- Hangs a tilting camera unit below the pan motor of a drone's gimbal, and turns with it.
- Datum: the plate's upper face, on the pan axis.
- Pan motor: rests on the datum. Four M3 threads, 6.2 mm deep, on a 24 mm circle, at 45° to the tilt axis. Three leads, up to 2.6 mm thick, come down its hollow 8 mm shaft and must leave sideways over the plate.
- Two lugs below carry the camera's brackets. Their M3 threads are 55.2 mm from the pan axis along the tilt axis, and 8 mm either side of it.
- The tilt axis is 92 mm below the datum. The camera unit sweeps 85.4 mm round it under the motor.
- Fixed dampers end 5.7 mm above the datum.
- Load: 1 kg at 3 g.
- 40 a year, outdoors.

Height is scarce: the camera's sweep leaves 6.6 mm below the upper face. I cut the plate from 3.42 mm 6061-T6 and countersink the motor's four screws from below. With flush heads, the camera passes 3.2 mm underneath.

The load is light. Half of 30 N at 55 mm bends the plate with under 1 N·m, so strength does not set its thickness. The countersinks are 1.7 mm deep and leave as much metal above them.

An 8 mm slot runs from the pan axis into one of two 24 mm windows. The leads drop out of the shaft into it, then come up and lie low on the plate, under the dampers. The slot is open below, and nothing in the plate holds the leads up: left loose, they can bow down into the camera's sweep, 3.2 mm under the plate. So I have them bedded in the slot with neutral-cure silicone, from the shaft's edge to the window and flush with the lower face. There is room: the leads are at most 2.6 mm thick in a 3.42 mm plate, and three side by side take at most 7.8 mm of the slot's 8. Narrow strips of tape across the slot hold them up until the silicone has set, with gaps between, since it cures only where moist air reaches it and the motor covers it from above. The strips come off before the camera goes on.

The outline is 152 x 132 mm and narrows toward the lugs. It is laser-cut, tumbled and painted.

The part in CadQuery (millimetres):

```python
"""Yoke plate."""

import cadquery as cq

CLEAR = {3: 3.4, 4: 4.5, 5: 5.5}  # ISO 273 clearance holes
CORNERS = [(1, 1), (-1, 1), (-1, -1), (1, -1)]  # signs of x and y in the four quarters
PAN_PCD = 24
YOKE_T = 3.42
YOKE_Y = 60
YOKE_REACH = 76
YOKE_LUG = (25.4, 9.525, 9.525)
BRACKET_T = 3.04
BRACKET_W = 37


def yoke_outline():
    edge, half = YOKE_Y + BRACKET_T + 3, BRACKET_W / 2 + 3
    return [(i * x, j * y) for i, j in CORNERS for x, y in [(YOKE_REACH, 10), (half, edge)][::i * j]]


YOKE_WINDOWS, YOKE_WINDOW_D, YOKE_SINK, YOKE_LEAD_SLOT = [(46, 0), (-46, 0)], 24, 6.8, 8
LUG_Y, LUG_SCREWS = YOKE_Y - YOKE_LUG[1] / 2, [(8, 0), (-8, 0)]

yoke = (
    cq.Workplane("XY")
    .polyline(yoke_outline())
    .close()
    .extrude(-YOKE_T)
    .edges("|Z")
    .fillet(8)
    .faces(">Z")
    .workplane(origin=(0, 0, 0))
    .pushPoints([(x, y + lug) for x, y in LUG_SCREWS for lug in (LUG_Y, -LUG_Y)])
    .hole(CLEAR[3])
    .faces(">Z")
    .workplane(origin=(0, 0, 0))
    .pushPoints(YOKE_WINDOWS)
    .hole(YOKE_WINDOW_D)
    .faces(">Z")
    .workplane(origin=(0, 0, 0))
    .center(YOKE_WINDOWS[0][0] / 2, 0)
    .slot2D(YOKE_WINDOWS[0][0] + YOKE_LEAD_SLOT, YOKE_LEAD_SLOT)  # the leads are bedded in it with neutral-cure silicone, flush with the lower face
    .cutBlind(-YOKE_T)
    .faces("<Z")
    .workplane(origin=(0, 0, 0))
    .polarArray(PAN_PCD / 2, 45, 360, 4)
    .cskHole(CLEAR[3], YOKE_SINK, 90)
)

result = yoke
```
